Two small gearboxes in a toy robot's arm each start with this gear. It spins freely on a fixed 2 mm steel pin at up to 1,800 rpm and carries about 2.5 mN m. Teeth are module 0.5, 20°.

Let 0 be the end of the motor pinion nearest the motor, counting away from it. The pinion has 8 teeth, shift +0.3, reaches 3.6 and lies 11.1 from the pin. The driven wheel has 36 teeth, lies 11.65 away and runs from 2.6 to 4.6, but can slide back to 2.1 when the arm is forced. Behind it, on its own axis, is a spring 3.2 across.

On our pin, the next gear begins at 5.0 and the fixed seat is at −3.9. The motor's front face is at −2.1, and its flat side lies 7.55 from the motor's axis, toward the pin. Make 60,000 a year; no lubrication later.

The sliding wheel decides the width. It can come back to 2.1 and overlaps this gear's large wheel when seen along the pin, so that wheel is 2.0 mm wide and no more.

The pinion and its distance call for 36 teeth. The 36-tooth wheel at 11.65 mm calls for 10, with a profile shift of +0.4 that thickens their roots. The large wheel's tips, at 9.5 mm radius, clear the spring by about 0.5 mm.

A hub 4.6 mm across runs back to −3.8 and keeps the gear in place between the seat and the next gear, with 0.2 mm of play. It passes the motor's flat with more than 1 mm to spare.

Acetal runs dry on the steel pin in a 2.15 mm bore. The hub's end is too narrow for a round gate well, so a notch 0.5 mm deep across it sinks the gate mark below the running face.

The part in CadQuery (millimetres):

```python
"""Step gear."""

from math import acos, cos, degrees, pi, radians, sin, tan
import cadquery as cq


def polar(start, length, angle):
    return start[0] + length * cos(radians(angle)), start[1] + length * sin(radians(angle))


DRAFT = 0.6
LEAD = 0.15                                  # lead-in of the bore
GATE_WELL_D, GATE_WELL = 1.5, 0.5            # sinks a pin gate's vestige under a face that runs or seats
MODULE, PRESSURE, THINNING = 0.5, 20, 0.05
Z_STEP, Z_STEP_SMALL = 36, 10                # two-step gears of the arm
SHIFT = {Z_STEP_SMALL: 0.4}
WEB_RECESS = 0.25
END_PLAY = 0.1
GEAR_Z = (2.1, 4.7, 7.1, 9.5)
STEP_FACE = 2
STEP_L = GEAR_Z[2] - GEAR_Z[0] - END_PLAY
STEP_HUB_D = 4.6
SPINDLE_BORE = 2.15
SPRING_FITTED = 6.5
SPRING_SEAT = GEAR_Z[1] - SPRING_FITTED


def turned(*points):
    """A solid of revolution about z through (radius, z) points."""
    return cq.Workplane("XZ").polyline(points).close().revolve(360, (0, 0, 0), (0, 1, 0))


def pitch_radius(z, module=MODULE):
    return module * z / 2


def root_radius(z, module=MODULE):
    return pitch_radius(z, module) - module * (1.25 - SHIFT.get(z, 0))


def tip_radius(z, module=MODULE):
    shift = SHIFT.get(z, 0)
    return pitch_radius(z, module) + module * (1 + shift - (0.15 if shift else 0))


def toothed(z, z0, z1, module=MODULE):
    """An involute spur gear with a tooth on +x."""
    alpha, pitch = radians(PRESSURE), pitch_radius(z, module)
    base, root, tip = pitch * cos(alpha), root_radius(z, module), tip_radius(z, module)
    thickness = module * (pi / 2 + 2 * SHIFT.get(z, 0) * tan(alpha)) - THINNING

    def flank(radius, side, tooth):
        roll = acos(min(base / radius, 1))
        half = thickness / (2 * pitch) + tan(alpha) - alpha - (tan(roll) - roll)
        return polar((0, 0), radius, 360 * tooth / z + side * degrees(half))

    middle = (base + tip) / 2
    profile = cq.Workplane("XY", origin=(0, 0, z0)).moveTo(*flank(root, -1, 0))
    for k in range(z):
        if k:
            profile = profile.lineTo(*flank(root, -1, k))
        profile = (
            profile.lineTo(*flank(base, -1, k))
            .threePointArc(flank(middle, -1, k), flank(tip, -1, k))
            .lineTo(*flank(tip, 1, k))
            .threePointArc(flank(middle, 1, k), flank(base, 1, k))
            .lineTo(*flank(root, 1, k))
        )
    return profile.close().extrude(z1 - z0)


hub_end = SPRING_SEAT + END_PLAY - GEAR_Z[0]

# The large wheel, its web recessed on both sides
gear = toothed(Z_STEP, 0, STEP_FACE)
inner, outer = 7 / 2, root_radius(Z_STEP) - 1.3
for level, way in ((0, 1), (STEP_FACE, -1)):
    floor = level + way * WEB_RECESS
    gear = gear.cut(turned((inner, level), (outer, level), (outer - WEB_RECESS, floor), (inner + WEB_RECESS, floor)))

# The small wheel above and the drafted hub below
gear = gear.union(toothed(Z_STEP_SMALL, STEP_FACE, STEP_L))
gear = gear.union(cq.Workplane("YX").circle(STEP_HUB_D / 2).extrude(-hub_end, taper=DRAFT))

# The spindle bore, from its chamfered mouth at the hub's end
bore_r = SPINDLE_BORE / 2
gear = gear.cut(turned((0, hub_end), (bore_r + LEAD, hub_end), (bore_r, hub_end + LEAD), (bore_r, STEP_L), (0, STEP_L)))

# Gate notch across the lower end of a hub that is too narrow for a well
notch = (
    cq.Workplane("XY", origin=(0, 0, hub_end))
    .center(STEP_HUB_D / 2, 0)
    .rect(STEP_HUB_D, GATE_WELL_D)
    .extrude(GATE_WELL, taper=20)
)
result = gear.cut(notch)
```
